- Purpose: one side of the box that holds a travelling crane's rail wheel.
- Datum: the axle's centre; x points to the crane's end, z up.
- Bearing: bought flange unit on the outer face, 143 square, with four M14 screws on a 111 square.
- Axle: 50 diameter. It must go in and out from below with its 250 wheel already on.
- Crane's bottom beam: its end face is at x = -155 and its top at z = 150, where a cover closes the box.
- Below: a guide-roller plate is carried at z = -90, from x = 140 outward.
- End: a bumper closes the box and meets the aisle's buffer, with about 8 kN on average through its stroke.
- Rail top: z = -125.
- Load: 8.7 kN upward at the bearing.
- Dusty hall, no water.
- Quantity: 400 a year.

The axle's way in decides the shape. A slot 56 wide runs up from the lower edge and ends in a half-round about the axle's centre, 3 clear of the 50 shaft. The complete wheel and axle rise into the box, and the bearings are then slid on from outside.

The plate is S235, 355 x 240 x 20, laser-cut, with four holes tapped M14. The thickness comes from those threads: 20 gives the screws 1.4 diameters. Strength asks for far less. Two plates carry 17.5 kN at 155 from the beam, or 2.7 kN m on 384 cm³, which is 7 MPa.

The slot leaves 122 of plate above it. The lower screw holes stay 20 from its edges. The outer edge is at x = 200, so the roller plate gets 60 of seat and the wheel has 75 to the bumper. All outer edges are straight, for plain fillet welds to the neighbouring plates.

The part in build123d (millimetres):

```python
"""Wheel plate."""

from functools import cache
from build123d import *

BOTH = (-1, 1)
SLEEPER = (120, 15)
FLOOR_RAIL_H = 65
RAIL_TOP = SLEEPER[1] + FLOOR_RAIL_H
BOTTOM_BEAM, BOTTOM_BEAM_L, BOTTOM_BEAM_Z, HEAD_PLATE = (250, 250, 8), 2560, 230, (280, 280, 15)
BEAM_TOP = BOTTOM_BEAM_Z + BOTTOM_BEAM[1] / 2
CARRIER_WHEEL_D = 250
CARRIER_AXLE_X = 1450
CARRIER_AXLE_Z = RAIL_TOP + CARRIER_WHEEL_D / 2
WHEEL_PLATE_T = 20
AXLE_SLOT = 56
WHEEL_PLATE_X, WHEEL_PLATE_Z = (BOTTOM_BEAM_L / 2 + HEAD_PLATE[2] - CARRIER_AXLE_X, 200), (-90, BEAM_TOP - CARRIER_AXLE_Z)
FLANGE_UNIT_BOLTS = 111


def grid(x, y):
    return [(s * x / 2, t * y / 2) for s in BOTH for t in BOTH]


def block(x, y, z, mode=Mode.ADD):
    """A box from its spans in x, y and z."""
    with Locations((sum(x) / 2, sum(y) / 2, sum(z) / 2)):
        Box(abs(x[1] - x[0]), abs(y[1] - y[0]), abs(z[1] - z[0]), mode=mode)


def holes(places, d, depth):
    with Locations(*places):
        Hole(d / 2, depth)


@cache
def make_wheel_plate():
    """A side of a wheel's box; the axle goes in from below, with its wheel. Drawn lying flat: its y runs up, the brief's z, and its thickness lies along z"""
    with BuildPart() as plate:
        block(WHEEL_PLATE_X, WHEEL_PLATE_Z, (-WHEEL_PLATE_T / 2, WHEEL_PLATE_T / 2))
        with BuildSketch():
            with Locations((0, WHEEL_PLATE_Z[0])):
                SlotCenterToCenter(-2 * WHEEL_PLATE_Z[0], AXLE_SLOT, rotation=90)
        extrude(amount=WHEEL_PLATE_T, both=True, mode=Mode.SUBTRACT)
        holes(grid(FLANGE_UNIT_BOLTS, FLANGE_UNIT_BOLTS), 14, WHEEL_PLATE_T)
    return plate.part


result = make_wheel_plate()
```
